- The back half of a robot's fingertip; a soft pad forms the front half and takes the 30 N pressing force.
- Datum: the last hinge; z toward the tip, x out of the back.
- Tip link: ±7.4 mm wide, back at x = 8.7 as far as z = 12, then falling to x = 5 at its end, z = 25.
- Pad: its edge lies at x = 0.3. Its half width is 11 mm at z = 12, 10.3 at z = 20, 9.3 at z = 26 and 3.5 at its end, z = 31.
- Previous link: ears ±10 mm wide and of 8.7 mm radius round the hinge. The tip bends 75° toward the palm.
- The previous cover's back is at x = 11.2 and ends at z = −0.4.
- Knocks against locker edges; flame-retardant; removable.
- Quantity: 24 a year, 18 for fingers and 6 for thumbs.

Pad and cover should read as one fingertip, so the outside is a single rounded form that follows the pad's edge and starts level with the previous cover at x = 11.2. It falls to x = 2.8 at the nose. Such a shape suits sintered PA12, in a flame-retardant grade, with no mould to make.

Inside, the cover copies the link. It is taped to the link's back, with 0.1 mm at each side and 0.2 mm at the end. That leaves 2.4 mm of roof at z = 12 and almost 6 mm at the nose, where knocks land.

Near the hinge the previous link's ears need room. Up to z = 9.4 I cut away everything below x = 9.1, so only a 2 mm roof reaches back over them, 0.4 mm clear. The lower edge stops at x = 0.5, 0.2 mm from the pad, so the cover never rests on rubber.

CAD program (FreeCAD, mm):

```python
"""Tip cover."""

import math
import FreeCAD as App
import Part
from FreeCAD import Vector

LINK_R = 8.7
EAR_OUT = 7.4
COVER_SEAM = 0.4
COVER_DISC = 8.2
TIP_NOSE, TIP_MID, TIP_SPLIT = (25, 5, 12), 1.5, 0.3  # end, height there, where the back begins to fall
TIP = [(0, -11, 11.2, 11.3), (12, -11.5, 11.1, 11), (20, -10.5, 9.6, 10.3), (26, -8, 7.4, 9.3), (29.5, -4.5, 5, 7), (31, -1, 2.8, 3.5)]  # z, pad, back, half width
TIP_FLOOR = -4
FAR = 200  # a cut that runs right through


def polar(radius, angle):
    return radius * math.cos(math.radians(angle)), radius * math.sin(math.radians(angle))


def turns(count, first=0):
    return [first + 360 * k / count for k in range(count)]


def slab(low=(-FAR, -FAR, -FAR), high=(FAR, FAR, FAR)):
    """A box between two corners; None stands for far away."""
    low, high = [-FAR if v is None else v for v in low], [FAR if v is None else v for v in high]
    return Part.makeBox(*(b - a for a, b in zip(low, high)), Vector(*low))


def eased(rows, count):
    """Rows at even steps along curves that pass through the given ones and never overshoot them."""
    steps = [math.hypot(b[0] - a[0], max(abs(v - u) for u, v in zip(a[1:], b[1:]))) for a, b in zip(rows, rows[1:])]
    rates = [[(v - u) / h for u, v in zip(a, b)] for a, b, h in zip(rows, rows[1:], steps)]
    slopes = [rates[0], *([2 * p * q / (p + q) if p * q > 0 else 0 for p, q in zip(a, b)] for a, b in zip(rates, rates[1:])), rates[-1]]
    out = []
    for i in range(count):
        s, k = i * sum(steps) / (count - 1), 0
        while k < len(steps) - 1 and s > steps[k]:
            s, k = s - steps[k], k + 1
        t, h = s / steps[k], steps[k]
        out.append([(1 + 2 * t) * (1 - t) ** 2 * a + t * (1 - t) ** 2 * h * p + t * t * (3 - 2 * t) * b + t * t * (t - 1) * h * q
                    for a, b, p, q in zip(rows[k], rows[k + 1], slopes[k], slopes[k + 1])])
    return out


def full_circle(fullness, count=32):
    """Points on a unit circle that swells toward a square."""
    ways = [polar(1, a) for a in turns(count, 180)]
    return [(x / (r := (abs(x) ** fullness + abs(y) ** fullness) ** (1 / fullness)), y / r) for x, y in ways]


def loop(points, z):
    curve = Part.BSplineCurve()
    curve.interpolate(Points=[Vector(x, y, z) for x, y in points], PeriodicFlag=True,
                      Parameters=[float(k) for k in range(len(points) + 1)])
    return Part.Wire([curve.toShape()])


def tip_profile(y, play=0):
    end, high, knee = TIP_NOSE
    points = [(LINK_R, 0), (LINK_R, knee), (high, end + play), (TIP_FLOOR, end + play), (TIP_FLOOR, 0), (LINK_R, 0)]
    return Part.Face(Part.makePolygon([Vector(x, y, z) for x, z in points]))


def over_rear_ears():
    """A cover stands clear of the link and the cover that come before it."""
    return slab(high=(LINK_R + 0.4, None, COVER_DISC + 1.2))


def fingertip():
    loops = [loop([(TIP_MID + u * (back - TIP_MID if u > 0 else TIP_MID - pad), v * half) for u, v in full_circle(3.6, 24)], z) for z, pad, back, half in eased(TIP, 12)]
    return Part.makeLoft(loops, True, False, False, 8)


half_slot = EAR_OUT + 0.1
cover = fingertip()
cover = cover.cut(slab(high=(TIP_SPLIT + 0.2, None, None)))
cover = cover.cut(slab(high=(None, None, COVER_SEAM)))
cover = cover.cut(tip_profile(-half_slot, 0.2).extrude(Vector(0, 2 * half_slot, 0)))
cover = cover.cut(over_rear_ears())

result = cover
Part.show(result)
```
